Satellite antennas on a drone need a clear view of the sky, and this piece holds one of them above the body. It stands on a flat round pad 32 mm across in the 1.5 mm plastic upper shell, which may be drilled and is open from below before the body is closed; the body's crown and a button on it rise to 32 mm above the pad, and a cover leaves 143 mm. The antenna is a disc 54 mm across and 9 mm thick weighing 28 g, with a 9.7 mm spigot 8 mm long under its centre, and its lead has a plug that needs a 10 mm passage down into the body. It works in rain and sees 4 g landings; 120 are needed a year.

Height decides the shape, since 28 g at 4 g is only 1.1 N. The antenna's seat is 54 mm up the post, so even the antenna's low edge stays above the 32 mm crown.

I print the mast in PA12 because it joins a leaning post, a table and a foot in one hollow piece. The post is 17 mm across and leans 12° outboard. A 10 mm bore runs right through it, which passes the plug and takes the antenna's spigot. The lead therefore stays inside, out of the rain. Screwed down dry, the foot would let water creep under it into the passage and the body. A bead of neutral-cure silicone therefore goes under the foot, in one ring round the passage and both screw holes, before the mast is screwed down. It must cure before the drone meets rain, and a mast that is taken off needs a fresh bead.

A table 40 mm across, coned underneath, supports the antenna for gluing. The foot is 32 mm across and fits the pad. Two 2.3 mm pilot holes, 22 mm apart and 8.8 mm deep, take tapping screws from inside the shell. A raised boss gives them depth.

CAD program (build123d, mm):

```python
"""GNSS mast."""

from build123d import *

LEAD_HOLE = 10
MAST_H = 54
MAST_D = 17
MAST_LEAN = 12
MAST_FOOT_D = 32
MAST_PITCH = 22
UP, DOWN = (Align.CENTER, Align.CENTER, Align.MIN), (Align.CENTER, Align.CENTER, Align.MAX)
CUT = Mode.SUBTRACT

lean = Rot(-MAST_LEAN, 0, 0)
with BuildPart() as mast:
    with Locations(lean * Pos(0, 0, MAST_H)):
        Cylinder(MAST_D / 2, MAST_H + 5, align=DOWN)
        Cone(MAST_D / 2 - 1, 20, 4, align=DOWN)
        Cylinder(20, 1.5, align=DOWN)
    split(bisect_by=Plane.XY)
    Cone(MAST_FOOT_D / 2, MAST_FOOT_D / 2 - 1, 3, align=UP)  # bedded on a ring of neutral-cure silicone
    with BuildSketch():
        SlotCenterToCenter(MAST_PITCH, 7)
    extrude(amount=10)
    with GridLocations(MAST_PITCH, 0, 2, 1):
        Cylinder(1.15, 8.8, align=UP, mode=CUT)
    with Locations(lean):
        Hole(LEAD_HOLE / 2)

result = mast.part
```
